At a greenhouse robot's shoulder, the arm's power and data plugs lie in a round well in the link. The well needs a lid that a fitter can take off.

- Recess for the lid: flat, 64.4 mm across, about 1 mm deep at most of its rim.
- In its floor: the well, 46 mm across, and six M3 screw heads on a 55 mm circle at 0°, 60° and so on. The heads end 2 mm below the floor.
- Three M2 threads, 4.5 mm deep, on the same circle at 90°, 210° and 330°.
- Leaves brush along the outside, so nothing should stand up to catch them.
- It carries no load and sees damp air up to 45 °C.
- 50 a year are needed.

With no load and only 50 a year, a mould wouldn't pay. I turn the cap from black acetal rod and part it off. Acetal doesn't rust and needs no paint.

It is 64 mm across, so it drops into the recess with 0.2 mm all round. One flat disc covers both the well and the six screw heads. The disc is 2 mm thick at its rim, so a square edge would stand about 1 mm out of the recess, a small step for leaves to catch on. So the top edge has a 1.2 mm chamfer all round: only 0.8 mm of upright edge is left, which ends just below the recess's rim, and leaves meet a slope. From there the top rises in an arc to a flat middle, 46 mm across and 3.2 mm high.

Three countersunk holes on the 55 mm circle match the link's threads. The tops of the heads lie 2 mm above the recess's floor, so an M2 × 6 screw enters 4 mm of the 4.5 mm thread. The cones are cut on upward through the arc, and the heads end about 0.8 mm below the surface.

The model, in build123d:

```python
"""Black cap L."""

import math
from dataclasses import dataclass
from functools import cache
from build123d import *

CLEAR = {2: 2.4, 2.5: 2.9, 3: 3.4, 4: 4.5, 5: 5.5, 6: 6.6, 8: 9, 10: 11, 12: 13.5}  # ISO 273, medium
SINK = 2.24  # head of an ISO 10642 screw, in diameters
GAP = 0.5
SCREWS = 6
MOTOR_WALL = 3
BELL_PLATE = 2.5
PCB = 1.6
CLAMP_THICK = 2.5
CLAMP_SCREWS = 8
CLAMP_TURN = 22.5
NUT_WALL = 5
HUB_NOSE = 2.4
HUB_SCREWS = 8
GRIP_SHIM = 0.1
SPLINE_PILOT, CASE_PLAY = 1.5, 0.4  # length of the circular spline's two pilots; it and the motor pass the link's bore freely
ROTOR_BEARING = (15, 21, 4)
TUBE_D = 10
TUBE_SEAL = (TUBE_D, 14, 3)  # keeps the gear's grease out of the hollow shaft
SENSOR_GAP = 1.8
MAGNET_THICK = 3.7
CLUTCH_LENGTH = 6.6
DOWEL_TURN = 15
STACK_TURN = 30


@dataclass(frozen=True)
class JointSize:
    """One frame size of the joint cartridge. Its z = 0 is the running gap, and the output lies toward +z."""

    tag: str
    skin: float  # outside diameter of the links
    band: float  # width of the white band
    ring: float  # width of a black ring
    cap: float  # diameter of the black cap
    bore: float  # seat in the link
    flange: float  # thickness of the output flange
    screw: float  # thread of the radial, clamp and output screws
    length: float  # and their length
    bearing: tuple  # crossed roller bearing: bore, outside, width
    land: float  # outside of the faces that bear on its inner ring
    cup: tuple  # flexspline: outside, height, boss, its thickness, bolt circle
    hub_screw: tuple  # thread, length
    spline: tuple  # circular spline: pilot, width, bolt circle
    bolt: tuple  # stack screws: thread, length
    dowel: tuple  # pins in the circular spline: diameter, length
    pin: tuple  # pins between the flange and the head of a pitch joint: diameter, length
    motor: tuple  # stator outside, stator bore, stack, end winding, rotor bore
    board_circle: float  # the driver board's screws
    inlet: tuple  # its XT30 socket: x and y between the pins, and the way that the mouth faces
    torque: tuple
    spring: float  # sheet of the brake's wave spring; the smallest size has no brake

    # Stations along the axis, from the flange to the board.
    face = property(lambda s: GAP + s.flange)
    out_row = property(lambda s: GAP + s.edge)
    dish = property(lambda s: s.face - s.flange / 2)
    row = property(lambda s: -s.band - s.edge)
    ring_back = property(lambda s: -CLAMP_THICK - s.bearing[2])
    hub_end = property(lambda s: s.ring_back - HUB_NOSE)
    boss = property(lambda s: s.hub_end - GRIP_SHIM)
    cup_floor = property(lambda s: s.boss - s.cup[3])
    cam_front = property(lambda s: s.cup_floor - s.hub_screw[0] - 0.6)
    nose = property(lambda s: s.cam_front - TUBE_SEAL[2] - 0.2)
    split = property(lambda s: s.motor_face + s.spline[1])
    motor_face = property(lambda s: s.boss - s.cup[1])
    spline_back = property(lambda s: s.motor_face - SPLINE_PILOT)
    front_bearing = property(lambda s: s.motor_face - ROTOR_BEARING[2])
    stack = property(lambda s: s.motor_face - MOTOR_WALL - 0.7 - s.motor[3])
    bell = property(lambda s: s.stack - s.motor[2] - s.motor[3] - 1.8)
    rear_bearing = property(lambda s: s.stack - s.motor[2] - 0.6 - ROTOR_BEARING[2])
    back = property(lambda s: s.bell - BELL_PLATE)
    tail = property(lambda s: s.magnets + MAGNET_THICK + CLUTCH_LENGTH * s.brake)
    board = property(lambda s: s.back - s.spacer)
    magnets = property(lambda s: s.board + SENSOR_GAP)
    # Sizes that follow from the others.
    brake = property(lambda s: s.spring > 0)
    spacer = property(lambda s: 10 if s.brake else 6)
    edge = property(lambda s: s.flange / 2)  # from a link's mouth to its radial screws
    rebate = property(lambda s: s.edge + s.ring / 2)  # and to the shoulder behind its black ring
    case = property(lambda s: s.bore - CASE_PLAY)
    pilot = property(lambda s: s.cup[4] - 2 * s.hub_screw[0])
    clamp_circle = property(lambda s: s.bearing[1] + s.screw + 3)
    clamp = property(lambda s: s.clamp_circle + 10)
    depth = property(lambda s: -s.band - s.board + PCB + 0.5)
    head_room = property(lambda s: s.board_circle + 5)
    seal = property(lambda s: s.bearing[1] - 8)
    out_circle = property(lambda s: s.cap - 2 * s.screw - 3)
    well = property(lambda s: s.cap - 4 * s.screw - 6)
    grip = property(lambda s: round(s.length - 1.5 * s.screw, 1))
    lead_circle = property(lambda s: (s.motor[0] + s.motor[1]) / 2)
    clamp_screws = property(lambda s: circle_of(s.clamp_circle, CLAMP_SCREWS, CLAMP_TURN))
    hub_screws = property(lambda s: circle_of(s.cup[4], HUB_SCREWS))
    stack_screws = property(lambda s: circle_of(s.spline[2], SCREWS, STACK_TURN))
    board_screws = property(lambda s: circle_of(s.board_circle, 3))
    nut_holes = property(lambda s: circle_of(s.bearing[0] + NUT_WALL, SCREWS))
    # Dowels help the screws with the torque: two between flange and head, and two between circular spline and bearing housing.
    head_dowels = property(lambda s: circle_of(s.out_circle, 2, DOWEL_TURN))
    pin_depth = property(lambda s: s.pin[1] / 2 + 0.5)
    stack_dowels = property(lambda s: circle_of(s.spline[2], 2, DOWEL_TURN))
    dowel_depth = property(lambda s: s.dowel[1] / 2 + 0.5)


LARGE = JointSize(
    "L", skin=83, band=7, ring=7, cap=64, bore=76, flange=8, screw=3, length=8, bearing=(30, 55, 10), land=37, cup=(63, 17, 34, 3, 22.5), hub_screw=(4, 10),
    spline=(65, 7, 70), bolt=(3, 45), dowel=(3, 10), pin=(4, 10), motor=(56, 39, 16, 3.5, 30), board_circle=62, inlet=(20, -17, 210), torque=(0.8, 60, 105), spring=0.5)
CAP_THICK = 2
CAP_CROWN = 1.2
CAP_BEVEL = 1.2  # takes the upright edge down below the recess's rim, so that no leaf catches on it
CAP_TURNS = (90, 210, 330)


def half_section(*corners):
    """A turned outline on the XZ plane, through corners (diameter, z) or (diameter, z, chamfer)."""
    with BuildSketch(Plane.XZ) as sketch:
        Polygon(*[(c[0] / 2, c[1]) for c in corners], align=None)
        for d, z, size in (c for c in corners if len(c) == 3):
            chamfer(sketch.vertices().sort_by_distance((d / 2, z, 0))[0], size)
    return sketch.sketch


def circle_of(diameter, count, turn=0):
    """The points of a bolt circle."""
    return [(diameter / 2 * math.cos(a), diameter / 2 * math.sin(a)) for a in (math.radians(turn + k * 360 / count) for k in range(count))]


@cache
def sunk(d, depth, above=0):
    """What a countersunk clearance hole takes away below z = 0; on a curved face the cone runs on above it."""
    with BuildPart() as hole:
        revolve(half_section((0, above), (SINK * d + 2 * above, above), (CLEAR[d], (CLEAR[d] - SINK * d) / 2), (CLEAR[d], -depth), (0, -depth)), Axis.Z)
    return hole.part


@cache
def make_black_cap(s):
    with BuildPart() as cap:
        with BuildSketch(Plane.XZ):
            with BuildLine():
                Polyline((s.well / 2, CAP_THICK + CAP_CROWN), (0, CAP_THICK + CAP_CROWN), (0, 0), (s.cap / 2, 0), (s.cap / 2, CAP_THICK - CAP_BEVEL), (s.cap / 2 - CAP_BEVEL, CAP_THICK))
                TangentArc((s.well / 2, CAP_THICK + CAP_CROWN), (s.cap / 2 - CAP_BEVEL, CAP_THICK), tangent=(1, 0))
            make_face()
        revolve(axis=Axis.Z)
        with Locations(*[Pos(*circle_of(s.out_circle, 1, a)[0], CAP_THICK) for a in CAP_TURNS]):
            add(sunk(2, CAP_THICK, 1.5), mode=Mode.SUBTRACT)
    return cap.part


result = make_black_cap(LARGE)
```
